Two of these rollers, one in each jaw's tail, let a hardened wedge spread the tails of a small air gripper with little friction. The roller turns on a ground 2.97 mm steel pin in a fork 3 mm wide. From the pin's axis, the fork's floor is 3.1 mm away and its rounded cheeks reach out 2.5 mm; the wedge is wider than the slot and must touch only the roller. The two pins' axes come as close as 6.0 mm. The wedge's flat ramps will be placed to suit the roller's diameter. Each roller takes 83 N, greased, 4 times a second for millions of cycles. At 2,000 grippers a year, that makes 4,000 rollers a year.

The room sets the diameter closely: more than 5 mm to stand proud of the cheeks, and less than 6 mm so the two rollers don't touch. I choose 5.5 mm, which stands 0.25 mm proud, leaves 0.5 mm between the rollers and clears the fork's floor by 0.35 mm.

The width is 2.85 mm, for 0.15 mm of side play. With 0.2 mm chamfers, 2.45 mm of it bears on the ramp. There 83 N gives about 670 MPa of contact stress, so I use 100Cr6, turned from bar, hardened right through and ground.

The bore is honed to 3 mm, for 0.03 mm of play on the pin, and leaves a wall of 1.25 mm. With the pin about half the roller's diameter, its friction reaches the ramp roughly halved. The roller is the same from both ends, so it can't go in the wrong way round.

The part in CadQuery (millimetres):

```python
"""Roller."""

import cadquery as cq

FORK_W = 3
ROLLER_D, ROLLER_BORE_D = 5.5, 3  # the fork has the same bore
ROLLER_W = FORK_W - 0.15
ROLLER_CHAMFER = 0.2

result = (
    cq.Workplane("XY")
    .circle(ROLLER_D / 2)
    .circle(ROLLER_BORE_D / 2)
    .extrude(ROLLER_W / 2, both=True)
    .edges("%CIRCLE")
    .chamfer(ROLLER_CHAMFER)
)
```
